Air reaches each port of a small cylinder through a swivelling elbow, clamped by a hollow stud. Datum: the elbow's underside on the stud's axis, upward positive.

- It rests on a steel ring 9 mm outside and 6.6 mm inside, with a rubber sealing lip that reaches in to 5.7 mm; the cylinder's flat face is at −1 mm.
- A steel washer, 10 x 7.2 mm, presses on it at +14.5 mm with 900 N.
- The stud enters from above, M5 thread first. Its lip seal, at 3.4 to 5.4 mm, and its O-ring, at 12.5 to 13.9 mm, both need a 7.2 mm bore.
- Air leaves the stud through cross holes at 2.0 and 7.5 mm. The tube side must connect only above the lip seal.
- The tube fitting has an M5 thread 5.5 mm long, a 9 mm sealing ring with the same lip and a hexagon up to 11.6 mm over corners, which must clear the cylinder.
- 10 bar, 15 bar proof.
- 12,000 a year, two per cylinder.

At 12,000 a year a zinc die casting costs less metal and time than milling an elbow from bar. Two slide pins form the crossing bores. The die parts in the middle plane, and the front slopes 1.5° from there. Afterwards the sealing ends are faced, the stud's bore is reamed and the outlet is tapped.

The body is 10 mm wide, which leaves 1.4 mm beside the 7.2 mm bore: 1.5 MPa × 3.6 / 1.4 = 4 MPa at proof. Clamping is the larger load, 900 N on the ring's 29 mm², or 31 MPa.

The bore is reamed 12.5 mm deep from the top, with a 30° mouth for the seals. Below it a 1.2 mm floor with a 5.2 mm hole passes the M5 thread.

The outlet boss is 9 mm across, like the sealing ring, and its axis is 9.2 mm up. A hexagon then clears the cylinder by 4.4 mm, and the 2.5 mm air hole opens above the lip seal. The boss ends 12.2 mm out, with 6.2 mm of thread.

The model, in CadQuery:

```python
"""Banjo."""

import math
import cadquery as cq


def tan(degrees):
    return math.tan(math.radians(degrees))


SEAL_LEAD_ANGLE = 30  # of the mouths that seals enter
DRILL_POINT = 118
M5 = 5.0
M5_CORE = 4.2
PORT_MOUTH_D = 5.3  # the countersink stays inside the sealing ring's lip
BANJO_WIDTH, BANJO_HEIGHT, BANJO_BACK_R, BANJO_CORNER, BANJO_DRAFT = 10.0, 14.5, 5.5, 0.8, 1.5
BOSS_D, BOSS_END, BOSS_Z, BOSS_EDGE = 9.0, 12.2, 9.2, 0.3  # BOSS_Z from the banjo's foot
SEAM_WIDTH, SEAM_RISE = 0.5, 0.15  # the die's parting seam along the boss
BANJO_BORE, BANJO_REAMED, BANJO_SUMP_D, BANJO_FLOOR, BANJO_FOOT_HOLE = 7.2, 12.5, 7.0, 1.2, 5.2
BANJO_LEAD = 0.6  # for the check seal and the stud's O-ring
OUTLET_THREAD_DEPTH, OUTLET_DRILL_DEPTH, OUTLET_HOLE_D = 6.2, 7.4, 2.5


def point_of(d):
    """Length of a twist drill's point."""
    return d / 2 / tan(DRILL_POINT / 2)


def lead_mouth(bore, lead):
    """Diameter at which a lead-in for a seal begins."""
    return bore + 2 * lead * tan(SEAL_LEAD_ANGLE)


def banjo_body():
    """Flat sides, round back, and a front that is drafted from the parting line."""
    half = BANJO_WIDTH / 2
    back = -math.sqrt(BANJO_BACK_R**2 - half**2)
    front = half - half * tan(BANJO_DRAFT)
    return (
        cq.Workplane("XY")
        .moveTo(back, -half)
        .lineTo(front, -half)
        .lineTo(half, 0)
        .lineTo(front, half)
        .lineTo(back, half)
        .threePointArc((-BANJO_BACK_R, 0), (back, -half))
        .close()
        .extrude(BANJO_HEIGHT)
        .edges("|Z and (<Y or >Y)")
        .fillet(BANJO_CORNER)
    )


def parting_seam():
    """A fine ridge along each side of the boss."""
    crest = BOSS_D / 2 + SEAM_RISE
    root = BOSS_D / 2 - SEAM_RISE
    return (
        cq.Workplane("YZ", origin=(boss_start, 0, BOSS_Z))
        .polyline([
            (0, crest), (-SEAM_WIDTH, root), (-SEAM_WIDTH, -root),
            (0, -crest), (SEAM_WIDTH, -root), (SEAM_WIDTH, root),
        ])
        .close()
        .extrude(BOSS_END - BOSS_EDGE - boss_start)
    )


boss_start = BANJO_WIDTH / 2 - 0.5
boss = (
    cq.Workplane("YZ", origin=(boss_start, 0, BOSS_Z))
    .circle(BOSS_D / 2)
    .extrude(BOSS_END - boss_start)
    .faces(">X")
    .edges()
    .chamfer(BOSS_EDGE)
)

reamed = BANJO_HEIGHT - BANJO_REAMED
bore = [
    (0, 0), (BANJO_FOOT_HOLE, 0), (BANJO_FOOT_HOLE, BANJO_FLOOR), (BANJO_SUMP_D, BANJO_FLOOR), (BANJO_SUMP_D, reamed), (BANJO_BORE, reamed),
    (BANJO_BORE, BANJO_HEIGHT - BANJO_LEAD), (lead_mouth(BANJO_BORE, BANJO_LEAD), BANJO_HEIGHT), (0, BANJO_HEIGHT),
]
stud_bore = (
    cq.Workplane("XZ")
    .polyline([(d / 2, z) for d, z in bore])
    .close()
    .revolve(360, (0, 0, 0), (0, 1, 0))
)

drill_end = BOSS_END - OUTLET_DRILL_DEPTH
core_drill = (
    cq.Workplane("XZ", origin=(0, 0, BOSS_Z))
    .polyline([
        (BOSS_END, 0), (BOSS_END, M5_CORE / 2), (drill_end, M5_CORE / 2), (drill_end - point_of(M5_CORE), 0),
    ])
    .close()
    .revolve(360, (0, 0, 0), (1, 0, 0))
)

outlet = (BOSS_END, 0, BOSS_Z)
banjo = (
    banjo_body()
    .union(boss)
    .union(parting_seam())
    .cut(stud_bore)
    .faces(">X")
    .workplane(origin=outlet)
    .cskHole(M5, PORT_MOUTH_D, 90, OUTLET_THREAD_DEPTH)
    .faces(">X")
    .workplane(origin=outlet)
    .hole(OUTLET_HOLE_D, BOSS_END)
    .cut(core_drill)
)

result = banjo
```
